It carries a small flyer's steering motor and gears, and touches the ground at the tail. Datum: steering pivot axis, at the upper bracket's underside; y forward, z up; mm.

- Motor 4.0 × 8, shaft up, at y 4.3, front face z −3.2; leads leave below.
- Pivot pin 1.0, lower end z −5.1. Gear pin 0.8 at y 9.6, lower end z −5.45.
- Lever swings 25° each way, z −1.2 to −2.1; its hub reaches z −3.1. Its lug, 2.3 wide, swings with it between the spring's legs, at y −5.0 to −5.7 and down to z −6.0. The gear reaches z −2.3.
- Upper bracket: two 1.04 holes, 1.6 deep, at x ±3.1, y −0.6. Its height sets the gears' end play.
- Centring spring round the pivot: 0.2 wire, 1.25 mean radius, 1.4 high; legs 2.3 apart, 6 long to the rear, must press on something fixed between them.
- Keel's edge, to be glued: (y 2.6, z −12.3) to (−2.4, −18.0).
- Ground contact at y −3.5, z −18.2; 0.2 N.
- 20,000 a year.

The gears are only 0.9 mm thick and have 0.1 mm of play at each end, so the bracket's height can't be left to glue. Two pillars, 1.5 mm thick, end in shoulders at z 0, and 1.0 mm tenons above them locate the bracket.

All of it is one PA6 moulding, parted on the middle plane. One slide from above forms the pillars, the pin seats and the motor's bore, so these stay in line.

The motor slides down a 4.04 mm bore with 0.58 mm walls and lands on a ledge 0.6 mm thick. A 2.6 mm hole in the ledge lets the leads out. The middle of the can is left open, which saves weight.

The spring sits on a step round the pivot's boss, and a post 2.3 mm wide stands between its legs. A flange at that level joins motor, pillars and post. Below, a web 1 mm thick runs down behind the motor, follows the keel's edge and ends as the skid. Where the can is open, the bore's core shapes the web's front. A web that stopped 0.1 mm behind the can would miss the bore by 0.08 mm, and the mould would need a lip of steel that thin between web and core.

CAD program (build123d, mm):

```python
"""Steering base. Motor socket, pin seats, spring post, pillars of the upper bracket (here the bridge) and the tail skid.

The origin lies 66.8 ahead of the brief's datum and 5.2 above it.
"""

from build123d import *

WALL = 0.6                         # nylon and elastomer mouldings
GLUE = 0.04                        # glued seats, on the diameter
END_PLAY = 0.1
LEAD_IN = 0.25                     # funnel's default; the bores here all take 0.15
DRAFT = 0.6
MODULE = 0.2
SUN_TEETH = 9
DOWEL_D = 0.8
DOWEL_L = 6
DECK_Z = -4.6                                    # the upper bracket's underside lies one WALL below this
SPINE = 2
KEEL_TOP = [(-51.5, -7.9), (-55.9, -7.9), (-56, -11.9), (-59.4, -11.9), (-59.5, -17.5), (-64.2, -17.5), (-69.2, -23.2)]
PIVOT_Y = -66.8
WHEEL_TEETH = 44
STEER_MODULE = 0.25
RACK_TEETH = 68
WHEEL_Y = PIVOT_Y + STEER_MODULE * (SUN_TEETH + RACK_TEETH) / 2
SERVO_Y = WHEEL_Y - MODULE * (SUN_TEETH + WHEEL_TEETH) / 2
SERVO_D = 4
SERVO_L = 8
SERVO_Z = -8.4
BRIDGE_BOTTOM = DECK_Z - WALL
BRIDGE_TOP = DECK_Z + SPINE + WALL
GEAR_T = 0.9
WHEEL_Z = BRIDGE_BOTTOM - END_PLAY               # top faces
LEVER_Z = WHEEL_Z - GEAR_T - 2 * END_PLAY
BASE_Z, BASE_BOTTOM = LEVER_Z - GEAR_T - 0.3, -11.5
PIVOT_D, PIVOT_L = 1, 8                          # ISO 2338
PILLAR_X, PILLAR_Y, PILLAR_D, TENON_D, LUG_T = 3.1, PIVOT_Y - 0.6, 1.5, 1, 1.6          # the bridge stands on two pillars of the base
SPRING_D = 0.2
SPRING_R = 1.25
SPRING_TURNS = 4.5
SPRING_PITCH = 0.26
BOSS_Z = BASE_Z - 0.8                            # the lever's hub reaches down to the spring's boss, and keeps the upper leg below the post's top
SPRING_SEAT = BOSS_Z - 0.25 - SPRING_TURNS * SPRING_PITCH - SPRING_D
SKID_TIP = (-70.3, -23.4)
START = (Align.CENTER, Align.CENTER, Align.MIN)
SIDES = (1, -1)
DOWN = (0, 0, -1)


def across(y):
    """The plane of x and z at y; it extrudes rearward."""
    return Plane.XZ.offset(-y)


def level(z):
    return Plane.XY.offset(z)


def both_sides(points):
    """A half outline, closed by its mirror image."""
    return [*points, *[(-x, y) for x, y in reversed(points) if x]]


def funnel(at, way, d, lead=LEAD_IN):
    """The lead-in of a bore that starts there and runs that way."""
    return Solid.make_cone(d / 2 + lead, d / 2 - 0.01, lead + 0.01, Plane(at, z_dir=way))


PIVOT_TOP = BRIDGE_TOP - 0.3
WHEEL_PIN_TOP = DECK_Z - 0.05
CUP_TOP, CUP_BOTTOM = -15.2, SERVO_Z - SERVO_L - WALL
PILLARS = [(s * PILLAR_X, PILLAR_Y) for s in SIDES]
SPRING_GAP = 2 * SPRING_R - SPRING_D             # width of the post and of the lug between the legs

outer = SERVO_D / 2 + WALL
back = SERVO_Y - SERVO_D / 2 + 0.1               # the web starts inside the motor's bore, whose core shapes its front
with BuildPart() as base:
    with BuildSketch(level(BASE_Z)):
        with Locations((0, SERVO_Y)):
            Circle(outer)
        with Locations((0, WHEEL_Y)):
            Circle(1)
        with Locations((0, SERVO_Y)):
            Rectangle(0.8, WHEEL_Y - SERVO_Y, align=(Align.CENTER, Align.MIN))
    extrude(amount=BASE_BOTTOM - BASE_Z)
    with Locations((0, PIVOT_Y, BASE_BOTTOM)):                  # the spring's boss
        Cylinder(1, BOSS_Z - BASE_BOTTOM, align=START)
    with BuildSketch(level(SPRING_SEAT)):
        with Locations((0, PIVOT_Y)):
            Circle(1.5)
            Rectangle(2, SERVO_Y - PIVOT_Y, align=(Align.CENTER, Align.MIN))
    extrude(amount=BASE_BOTTOM - SPRING_SEAT)
    with BuildSketch(level(SPRING_SEAT)):                       # stiffening flange
        Polygon(*both_sides([(0.9, WHEEL_Y), (outer + 0.7, SERVO_Y + 1), (outer + 0.7, SERVO_Y - 1), (PILLAR_X + 0.9, PILLAR_Y + 0.6),
                             (PILLAR_X + 0.9, PILLAR_Y - 0.6), (SPRING_GAP / 2, PIVOT_Y - 3.1)]), align=None)
    extrude(amount=0.7, dir=(0, 0, -1))
    with BuildSketch(across(PILLAR_Y)):                         # rib under the pillars
        Polygon(*both_sides([(0.8, BASE_BOTTOM), (PILLAR_X + 0.7, SPRING_SEAT - 0.7), (PILLAR_X + 0.7, SPRING_SEAT)]), align=None)
    extrude(amount=WALL / 2, both=True)
    for d, bottom, top in ((PILLAR_D, SPRING_SEAT, BRIDGE_BOTTOM), (TENON_D, BRIDGE_BOTTOM, BRIDGE_BOTTOM + LUG_T)):
        with BuildSketch(level(bottom)):
            with Locations(PILLARS):
                Circle(d / 2)
        extrude(amount=top - bottom, taper=DRAFT * (d == PILLAR_D))
    chamfer(base.edges().group_by(Axis.Z)[-1], 0.2)
    with Locations((0, PIVOT_Y - 3.1, SPRING_SEAT)):
        Box(SPRING_GAP, 0.7, BASE_Z + END_PLAY - SPRING_SEAT, align=(Align.CENTER, Align.MIN, Align.MIN))
    with Locations((0, SERVO_Y, CUP_BOTTOM)):
        Cylinder(outer, CUP_TOP - CUP_BOTTOM, align=START)
    with BuildSketch(Plane.YZ):
        Polygon((back, BASE_BOTTOM), (PIVOT_Y - 0.8, BASE_BOTTOM), (back - 1.4, -14), (back - 1.5, CUP_BOTTOM), (-67.6, -19.8), SKID_TIP,
                (KEEL_TOP[-1][0] - 0.5, SKID_TIP[1] - 0.3), *[(y - GLUE, z) for y, z in KEEL_TOP[:-3:-1]], (back, CUP_BOTTOM), align=None)
    extrude(amount=0.5, both=True)
    for y, d, floor in ((SERVO_Y, SERVO_D + GLUE, SERVO_Z - SERVO_L), (SERVO_Y, 2.6, CUP_BOTTOM), (WHEEL_Y, DOWEL_D + GLUE, WHEEL_PIN_TOP - DOWEL_L),
                        (PIVOT_Y, PIVOT_D + GLUE, PIVOT_TOP - PIVOT_L)):
        with Locations((0, y, floor)):
            Cylinder(d / 2, 12, align=START, mode=Mode.SUBTRACT)
    add([funnel((0, y, z), DOWN, d + GLUE, 0.15) for y, z, d in ((SERVO_Y, BASE_Z, SERVO_D), (WHEEL_Y, BASE_Z, DOWEL_D), (PIVOT_Y, BOSS_Z, PIVOT_D))], mode=Mode.SUBTRACT)

result = base.part
```
